A site robot steers by a flat laser scanner that looks forward through a low gap between frame and deck. The scanner needs a seat. Datum: the scanner's vertical axis at its underside, which is level with the frame's top. Positive y points to the rear.

- Scanner: 130 g, base 88 × 68 mm, M4 screws from above at (−35, −27), (35, −27) and (0, 29.5).
- Two upright slotted posts, 30 mm wide, stand behind it at x = ±40 with front faces at y = 50. They take M6 slot nuts at any height.
- A frame rail lies in front, its rear face at y = −35.
- The scanner sees 270° from 17 mm above its base. The posts' outer edges hide the last 2 to 3° on each side; nothing else may rise into that view.
- It must not sag or send light back to the scanner.
- 3 a year.

The seat must reach forward from the posts and leave the space above it empty. A sheet folded once does both: a level shelf, and a leg that goes down, not up, against the posts.

I use 5052-H32, 2.28 mm thick, laser-cut. The shelf is 104 mm wide and runs from the posts to y = −34, which leaves 1 mm to the front rail and supports the scanner's whole base. The leg is 40 mm deep, with two 6.6 mm holes 24 mm below the shelf's top.

The scanner weighs 1.3 N and sits 50 mm from the bend. With a second moment of 104 × 2.28³ / 12 = 103 mm⁴, the shelf itself bends by less than 0.01 mm. The leg bends too, over the 24 mm above its screws: 1.3 × 50 × 24 / (70 000 × 103) = 0.0002 rad, which lowers the scanner by another 0.01 mm. That makes about 0.02 mm in all, so no side flanges are needed.

Three M4 clinch nuts, pressed in from below, take the screws, because the sheet is thin for threads. The shelf lies 17 mm below the scanner's view, so the beam does not strike it. Black anodising dulls the sheet for stray light, but common black dyes still reflect much of the near infrared that most laser scanners use, so the finish alone would not do. The nuts go in after it.

The part in CadQuery (millimetres):

```python
"""Scanner bracket."""

import cadquery as cq

THICK = 2.28
CLEAR = {3: 3.4, 4: 4.5, 5: 5.5, 6: 6.6, 8: 9}
CLINCH_NUT = {3: (4.2, 6.3, 1.5), 4: (5.4, 7.9, 2), 5: (6.4, 8.7, 2)}  # hole, outside and height; every thread in sheet is such a nut
PROFILE = 30  # 30 x 30 profile of the light series, with slot 8 and a core for M8
DECK_POST_X = 40
DECK_POST_Y = -240
SCANNER_Y = -305
SCANNER_PLATE = (88, 68, 2)
SCANNER_HOLES = [(-35, -27), (35, -27), (0, 29.5)]
SCANNER_SHELF, SCANNER_LEG, SCANNER_BOLT = 104, 40, 24
DECK_POSTS = [(s * DECK_POST_X, DECK_POST_Y) for s in (-1, 1)]

SCANNER_BACK = DECK_POST_Y - PROFILE / 2 - SCANNER_Y  # from the scanner's middle to the deck posts

front = -SCANNER_PLATE[1] / 2
inside = SCANNER_BACK - THICK

bracket = (
    cq.Workplane("YZ")
    .polyline([
        (front, 0),
        (SCANNER_BACK, 0),
        (SCANNER_BACK, -SCANNER_LEG),
        (inside, -SCANNER_LEG),
        (inside, -THICK),
        (front, -THICK),
    ])
    .close()
    .extrude(SCANNER_SHELF / 2, both=True)
)

# the bend, outside and inside
bracket = bracket.edges(cq.selectors.NearestToPointSelector((0, SCANNER_BACK, 0))).fillet(2 * THICK)
bracket = bracket.edges(cq.selectors.NearestToPointSelector((0, inside, -THICK))).fillet(THICK)

# clinch nuts for the scanner, and bolts into the deck posts
bracket = (
    bracket
    .copyWorkplane(cq.Workplane("XY"))
    .pushPoints(SCANNER_HOLES)
    .hole(CLINCH_NUT[4][0])
    .copyWorkplane(cq.Workplane("ZX", origin=(0, SCANNER_BACK, 0)))
    .pushPoints([(-SCANNER_BOLT, x) for x, _ in DECK_POSTS])
    .hole(CLEAR[6], THICK)
)

result = bracket
```
